Screw feeders stand in a bay on a robot's deck and are exchanged by hire customers. The piece wanted here is the stop at the bay's outer end, against which the feeder's front rests.

Measure from the bay's middle, outward. Two side bars leave 110 mm between them and are 18 mm high. The floor is a 4 mm plate with M4 threads 91 mm out and 36 mm to each side of the centreline. The feeder's front face belongs 77 mm out, but feeders differ, so this must be adjustable by 4 mm either way and then hold. Expect a 100 N shove when someone pushes a feeder in. The stop's top edge has two openings, 7 mm deep: seen from outside, one from 7 to 16 mm left of the centreline, the other from 11 to 20 mm right of it. Hands touch the piece at every exchange. We build 600 a year.

An angle does the job: an upright 6 mm thick and 18 mm high, level with the side bars, on a foot 4 mm thick that reaches 16 mm outward. It is 109.6 mm long, so it slides between the bars with 0.2 mm at each end. That alone doesn't keep it square: only 22 mm deep, it can still turn by 1° or more, which is 2 mm from end to end. Press it flat against the feeder's front while the screws are tightened.

Two slots in the foot, 4.5 mm wide and with 8 mm between their end centres, give the 4 mm each way. M4 button screws clamp it from above, outside the feeder.

A 100 N shove at the top edge bends the foot with 100 × 18 = 1,800 N mm. The screws hold the foot only under their heads, which are 7.6 mm wide, less the 4.5 mm slot. Even if those 2 × 3.1 mm took all the bending, it would be 1,800 / (6.2 × 4² / 6) = 109 MPa, and 6061-T6 yields at about 275 MPa.

I mill it from 6061-T6, which gives a sharp inner corner and a flat stop face. Tumbling takes the edges off for the hands, and anodising follows. The upright's top also has two notches, 9 mm wide and 7 mm deep.

The model, in CadQuery:

```python
"""Bay outer end. y = 0 is the upright's outer face, 83 mm out from the bay's middle, and +y points back to the middle; z = 0 is the floor plate's top."""

import cadquery as cq

CLEAR = {3: 3.4, 4: 4.5, 5: 5.5, 6: 6.6, 8: 9.0}  # ISO 273 medium
BAY_W = 136
BAR_W, BAR_H = 13, 18
LEDGE_SCREWS, LEDGE_T, LEDGE_L, LEDGE_SLOT = [(-36, -8), (36, -8)], 4, 16, 8  # screws, from the upright's outer face; the foot's thickness and reach; the slots' length between end centres

notches = [(-16, -7), (11, 20)]

half = BAY_W / 2 - BAR_W - 0.2
part = (
    cq.Workplane("YZ")
    .polyline([(-LEDGE_L, 0), (6, 0), (6, BAR_H), (0, BAR_H), (0, LEDGE_T), (-LEDGE_L, LEDGE_T)])
    .close()
    .extrude(half, both=True)
)
for a, b in notches:
    part = part.cut(
        cq.Workplane("XY", origin=((a + b) / 2, 0, BAR_H - 7)).box(b - a, 20, 7, centered=(True, True, False))
    )

slots = (
    cq.Workplane("XY")
    .pushPoints(LEDGE_SCREWS)
    .slot2D(LEDGE_SLOT + CLEAR[4], CLEAR[4], 90)
    .extrude(LEDGE_T)
)

result = part.cut(slots)
```
